- Covers the screw that holds a toy's front leg. It goes in by thumb and comes out only with a thin blade, for service.
- The leg's seat, measured from its face along the hip axis:
  - a round recess, 20.9 mm across and 1.1 mm deep, above the face
  - a sleeve below it, 13.2 mm bore at the face and 13.0 at its end, 6 mm down, open behind
- The leg screw's head, 4.4 mm across, tops out 8.4 mm below the face, on a 7 mm washer.
- It looks like a round joint cover with engraved lines.
- No load but knocks and a child's fingers.
- Two per toy: 400,000 a year.

Thumb in, blade out calls for a snap that can be levered. The cap is a domed disc, 20.6 mm across and 3.2 mm high, with two hooks that pass through the sleeve and catch behind its end.

Each hook is about 1 mm thick and catches 6.15 mm down, 0.15 mm past the sleeve. Its barb must bend in by 0.44 mm over roughly 6.7 mm, a strain of 1.5 × 1.05 × 0.44/6.7² = 1.5% taken as a flat strip, which ABS stands for the few times it is opened. The holding face slopes by 45°, falling 0.5 mm over the barb's 0.5 mm, so that the cap lets go. A fall of 0.25 mm would make about 27°, which is no more than the friction angle of ABS on ABS at a coefficient of 0.5: a lifted cap could lock and break its hooks. A hook takes about 3.6 N to bend in, so the two hold the cap with about 2 × 3.6 × (0.5 + 1)/(1 − 0.5) = 22 N, and fingers find no edge to pull at, since the cap's underside lies below the recess's lip. The hooks end 7.85 mm down, short of the screw's head.

Two shallower arcs, 2.5 mm deep, centre the cap so that the hooks need not. Along half its circle the rim steps in by 0.4 mm. That opens a 0.55 mm gap to the recess's wall, but the cap lies flat on the face, and the gap alone would give a blade nothing to lift. So the rim has a notch in the middle of that half, 3 mm wide and 0.6 mm further in, with its lower edge chamfered 0.8 mm at 45°: a blade 0.5 mm thick and 2.5 mm wide reaches under it over the recess's lip.

It is injection moulded, with two slides for the hooks. The ring and cross line are moulded in, 0.3 mm deep.

The model, in FreeCAD:

```python
"""Front hip cap."""

import math
import FreeCAD as App
import Part
from FreeCAD import Vector


WALL = 1.5
BARB = 0.5
HIP_CAP_D = 20.6
HIP_CAP_RISE = 3.2
HIP_PLUG_D, HIP_SLEEVE, HOOK_ANGLE = 13, 6, 36
NOTCH_WIDTH, NOTCH_DEPTH, NOTCH_CHAMFER = 3, 0.6, 0.8  # where a blade lifts the cap

ORIGIN, AXIS_Z = Vector(0, 0, 0), Vector(0, 0, 1)


def profile(points):
    """A face in the side plane through (x, z)."""
    spots = [Vector(x, 0, z) for x, z in points]
    return Part.Face(Part.makePolygon(spots + spots[:1]))


def block(x0, x1, y0, y1, z0, z1):
    return Part.makeBox(x1 - x0, y1 - y0, z1 - z0, Vector(x0, y0, z0))


def rod(d, start, end):
    """An upright cylinder, d across."""
    return Part.makeCylinder(d / 2, end - start, Vector(0, 0, start))


r, plug = HIP_CAP_D / 2, HIP_PLUG_D / 2 - 0.05
catch = -HIP_SLEEVE - 0.15
hook = [(plug - 1.1, 1), (plug - 1, catch - 1.7), (plug - 0.1, catch - 1.7), (plug + BARB, catch - 0.6), (plug + BARB, catch - BARB), (plug, catch), (plug, 1)]
pilot = [(plug - 1.1, 1), (plug - 1, -2.5), (plug - 0.3, -2.5), (plug, -2.1), (plug, 1)]

# the dome is level at the middle and meets the rim at z = 1
dome_r = (r**2 + (HIP_CAP_RISE - 1)**2) / (2 * (HIP_CAP_RISE - 1))
dome_mid = Vector(r / 2, 0, HIP_CAP_RISE - dome_r + math.sqrt(dome_r**2 - (r / 2)**2))
outline = Part.makePolygon([Vector(x, 0, z) for x, z in (
    (r, 1), (r, 0), (plug - 1.3, 0), (plug - 1.4, 0.9), (0, HIP_CAP_RISE - WALL), (0, HIP_CAP_RISE))])
dome = Part.Arc(Vector(0, 0, HIP_CAP_RISE), dome_mid, Vector(r, 0, 1)).toShape()
cap = Part.Face(Part.Wire(outline.Edges + [dome])).rotated(ORIGIN, AXIS_Z, -25).revolve(ORIGIN, AXIS_Z, 360)

sections = []
for section, angle, middle in ((hook, HOOK_ANGLE, 0), (pilot, 150 - HOOK_ANGLE, 90)):  # two hooks snap behind the leg's sleeve; their 45 degree faces let go when the cap is lifted
    piece = profile(section).revolve(ORIGIN, AXIS_Z, angle)
    for turn in (0, 180):
        sections.append(piece.rotated(ORIGIN, AXIS_Z, middle - angle / 2 + turn))
cap = cap.multiFuse(sections).removeSplitter()

# the ring round the boss and the line across
lines = rod(2 * 4.9, -1, 5).cut(rod(2 * 4.3, -2, 6))
lines = lines.multiFuse([block(x - 3, x + 3, -0.3, 0.3, -1, 5) for x in (7.6, -7.6)]).removeSplitter()

step = [(r - 0.4, -0.1), (r + 1, -0.1), (r + 1, 3), (r - 0.4, 3)]
cap = cap.cut(profile(step).revolve(ORIGIN, AXIS_Z, 180))  # the rim steps in at that line

notch = r - 0.4 - NOTCH_DEPTH
blade_way = [(notch - NOTCH_CHAMFER - 0.1, -0.1), (r + 1, -0.1), (r + 1, 3), (notch, 3), (notch, NOTCH_CHAMFER)]
spots = [Vector(-NOTCH_WIDTH / 2, y, z) for y, z in blade_way]
cap = cap.cut(Part.Face(Part.makePolygon(spots + spots[:1])).extrude(Vector(NOTCH_WIDTH, 0, 0)))  # a blade reaches under the rim here

lines = lines.cut(Part.makeSphere(25, Vector(0, 0, HIP_CAP_RISE - 0.3 - 25))).cut(rod(30, -5, 0.8))
cap = cap.cut(lines)

result = cap.removeSplitter()
Part.show(result)
```
